- Job: the fork that joins a telescopic drive shaft to its upper universal joint, above open food.
- Datum: the joint's centre; heights run toward the shaft.
- Shaft: stainless tube, ground to 19.9 mm outside. Its end sits at 21 mm, and a 4 mm cross pin passes through it at 30 mm.
- Joint cross: 22.8 mm over its faces, with 8 mm journals ending 17 mm from the centre.
- Bushes: 10 mm outside, with a 15 mm flange 1 mm thick on the inner side; 5.5 mm long in all. The cross needs 0.2 mm of end play.
- Opposite fork: 35 mm across, with ears 16 mm wide. Their tips sweep up to 18.1 mm from the centre.
- Motion: leans to 45° while turning.
- Torque: 34 Nm peak, reversing.
- Quantity: 60 a year.

The fork has to let another fork swing through it and still be stiff in torsion. I turn the 35 mm outside from titanium grade 2 and mill the fork.

The ears stand 25 mm apart: cross, two bush flanges and 0.2 mm of play. They are 5 mm thick and 16 mm wide round a 10 mm bush bore. The arch between them lies at 18.5 mm, just beyond the 18.1 mm that the opposite tips sweep. This fork's own tips are tapered from 35 to 32 mm for the same reason. Inside corners have a 6.2 mm radius against fatigue.

The tube sits in an 18 mm deep socket of 20 mm bore, which leaves 0.1 mm for retaining compound. At 34 Nm the bond carries 34,000 / (π × 20 × 18 × 10) = 3 MPa. The pin through the 4 mm cross hole backs it up. The socket is blind: a closed floor 2.5 mm thick lies between it and the arch. The shaft hangs below the fork, so through a hole there wash water and dirt from the joint would fall into the tube, stand there and could seep out over the food.

The model, in build123d:

```python
"""Tube yoke."""

from build123d import *

TOOL_D = 54
YOKE_D, YOKE_GAP, YOKE_THROAT, YOKE_ARCH, YOKE_FILLET, EAR_R = 35, 25, 19, 18.5, 6.2, 8
TUBE_HUB = 39
TUBE_SEAT_Z = 21
TUBE_PIN_Z = 30
TUBE_PIN_D = 4
BUSH_D = 10
CENTRE_TUBE = (20, 1.5)
DOWN = (Align.CENTER, Align.CENTER, Align.MAX)


def outline(corners, radius=0.0):
    """A flat face through (x, y) or (x, y, corner radius)."""
    with BuildSketch() as sketch:
        Polygon(*[c[:2] for c in corners], align=None)
        for x, y, *own in corners:
            if r := own[0] if own else radius:
                fillet(sketch.vertices().sort_by_distance((x, y, 0))[0], r)
    face = sketch.face()
    return face if face.normal_at().Z > 0 else -face


def half_section(outside, inside=None):
    """Half of a turned piece, from two chains of (diameter, z) or (diameter, z, radius of the arc that ends there)."""
    inside = inside or [(0, outside[0][1]), (0, outside[-1][1])]
    with BuildSketch(Plane.XZ) as sketch:
        with BuildLine():
            for chain in (outside, inside, (outside[0][:2], inside[0][:2]), (outside[-1][:2], inside[-1][:2])):
                for a, b in zip(chain, chain[1:]):
                    start, end = (a[0] / 2, a[1]), (b[0] / 2, b[1])
                    if len(b) > 2:
                        RadiusArc(start, end, b[2])
                    elif start != end:
                        Line(start, end)
        make_face()
    return sketch.sketch


def plain(d, z0, z1, edge=0.0):
    """A cylindrical chain; edge chamfers a shaft's ends, or, if negative, a bore's mouths."""
    return [(d - 2 * edge, z0), (d, z0 + abs(edge)), (d, z1 - abs(edge)), (d - 2 * edge, z1)] if edge else [(d, z0), (d, z1)]


def drill(d, depth):
    """A hole down from each current location."""
    Cylinder(d / 2, depth, align=DOWN, mode=Mode.SUBTRACT)


def facing(origin, normal):
    return Plane(origin=origin, z_dir=normal).location


def cut_fork():
    reach, rise = TOOL_D, -2 * EAR_R
    slot = [(-YOKE_GAP / 2, rise), (-YOKE_GAP / 2, YOKE_ARCH, YOKE_FILLET), (YOKE_GAP / 2, YOKE_ARCH, YOKE_FILLET), (YOKE_GAP / 2, rise)]
    extrude(Plane.XZ.offset(-reach) * outline(slot), 2 * reach, mode=Mode.SUBTRACT)
    with BuildSketch(Plane.YZ.offset(-reach)) as flanks:
        with BuildLine():
            for side in (1, -1):
                FilletPolyline((side * EAR_R, 0), (side * EAR_R, YOKE_THROAT), (side * reach, YOKE_THROAT), radius=YOKE_FILLET)
            Polyline((reach, YOKE_THROAT), (reach, rise), (-reach, rise), (-reach, YOKE_THROAT))
            ThreePointArc((-EAR_R, 0), (0, -EAR_R), (EAR_R, 0))
        make_face()
    extrude(flanks.sketch, 2 * reach, dir=(1, 0, 0), mode=Mode.SUBTRACT)
    with Locations(facing((reach, 0, 0), (1, 0, 0))):
        drill(BUSH_D, 2 * reach)


EAR_TIPS = [(YOKE_D - 3, -EAR_R - 0.5), (YOKE_D, -4.5)]  # tapered, to swing under the other yoke's arch


def yoke_profile(top):
    return [*EAR_TIPS, (YOKE_D, top - 1), (YOKE_D - 2, top)]


TUBE_YOKE_OUTSIDE = yoke_profile(TUBE_HUB)
TUBE_YOKE_INSIDE = [(0, TUBE_SEAT_Z), *plain(CENTRE_TUBE[0], TUBE_SEAT_Z, TUBE_HUB - 0.5), (CENTRE_TUBE[0] + 1, TUBE_HUB)]  # blind, to keep wash water out of the tube

with BuildPart() as yoke:
    revolve(half_section(TUBE_YOKE_OUTSIDE, [(0, -EAR_R - 0.5), *TUBE_YOKE_INSIDE]), Axis.Z)
    cut_fork()
    with Locations(facing((YOKE_D / 2, 0, TUBE_PIN_Z), (1, 0, 0))):
        drill(TUBE_PIN_D, YOKE_D)

result = yoke.part
```
